A charging port in the forearm socket of a prosthetic arm must be shut against sweat and splashes. The wearer opens it daily with one hand.

Datum: the centre of the port opening, on its flat seat; x runs toward the hand.

- Opening: 7.5 mm along x by 13.5 mm across, corners 1 mm, through a wall 1.5 mm thick.
- The seat is the floor of a pocket from x = -7.25 to 5.75 mm, 16.9 mm across, with a channel 6 mm wide that runs on to x = 13 mm. On the centre line the pocket's wall is 1.5 mm high at the end away from the hand; it runs out toward the sides.
- A 2.7 mm hole at x = 10 mm, at least 2.6 mm deep, is there to keep the cap on the arm.
- A lamp 3.6 mm wide stands 11.7 mm to one side of the datum and must stay visible.
- Nothing may stand more than 2 mm above the seat, where sleeves would catch it.
- The cap must open with a fingernail and swing clear of the plug.
- 300 a year.

The cap has to seal, bend and stay attached, so one piece of pressed NBR does all three. The mould parts under the lid, where the shape is widest, and its parting line steps up 0.8 mm under the end of the lip.

A hollow rim 2 mm deep enters the opening. It measures 7.8 by 13.8 mm, 0.15 mm oversize on each side, and its 1.3 mm wall can flex inward to grip. The lid is 1.2 mm thick and overlaps the opening all round. It reaches 2 mm past the edge on the side away from the hand, as a lip for the fingernail, and 1.5 mm on the other. Its half width of 7.95 mm leaves the lamp free.

A fingernail cannot get under a plain lip that is as thin as the lid and 3 mm long: it lies flat on the seat, 0.3 mm below the top of the pocket's wall and only 0.5 mm from it. So the lip ends 2 mm past the opening, which widens that gap to 1.5 mm, and is 1.8 mm thick, which leaves 0.2 mm for the moulding's tolerance below the 2 mm limit, with 0.8 mm cut away under its outer 1 mm for the nail. Its inner 1 mm still lies on the seat and seals.

A strap 5 mm wide runs to a 2.6 mm stud, which is bonded into the hole. The strap is as thin as the lid, so it works as the hinge.

The part in build123d (millimetres):

```python
"""Port cap."""

from build123d import *

PORT = (7.5, 13.5)
PORT_LID = 1.2
PORT_LIP = (2, 1.8)  # length past the opening, thickness
NAIL_RECESS = (1, 0.8)  # under the lip's end: length, height
PORT_STUD = (10, 2.6)
CUT = Mode.SUBTRACT


def rounded(corners):
    """A face through the corners (u, v) or (u, v, radius)."""
    face = Face(Wire.make_polygon([c[:2] for c in corners]))
    for u, v, radius in (c for c in corners if len(c) == 3):
        face = face.fillet_2d(radius, [face.vertices().sort_by_distance((u, v, 0))[0]])
    return face if face.normal_at().Z > 0 else -face


def oblong(u0, u1, v0, v1, radius=0):
    return rounded([(u, v, radius)[:3 if radius else 2] for u, v in ((u0, v0), (u1, v0), (u1, v1), (u0, v1))])


def port_lid(play=0):
    """The cap's lid, with a lip for a fingernail and the strap to its stud."""
    with BuildSketch() as lid:
        # the play is threefold at the lip, where the fingernail goes in
        add(oblong(-PORT[0] / 2 - PORT_LIP[0] - 3 * play, PORT[0] / 2 + 1.5 + play, -PORT[1] / 2 - 1.2 - play, PORT[1] / 2 + 1.2 + play, 2.5))
        SlotCenterPoint((PORT_STUD[0] / 2, 0), (PORT_STUD[0], 0), 5 + 2 * play)
    return lid.sketch


with BuildPart() as cap:
    extrude(port_lid(), amount=PORT_LIP[1])
    extrude(Pos(0, 0, PORT_LID) * oblong(-PORT[0] / 2, 15, -9, 9), amount=PORT_LIP[1], mode=CUT)  # only the lip keeps its full thickness
    extrude(oblong(-9, NAIL_RECESS[0] - PORT_LIP[0] - PORT[0] / 2, -9, 9), amount=NAIL_RECESS[1], mode=CUT)  # room for the fingernail
    with BuildSketch():
        RectangleRounded(PORT[0] + 0.3, PORT[1] + 0.3, 1.15)
        RectangleRounded(PORT[0] - 2.3, PORT[1] - 2.3, 0.8, mode=CUT)
        with Locations((PORT_STUD[0], 0)):
            Circle(PORT_STUD[1] / 2)
    extrude(amount=-2)

result = cap.part
```
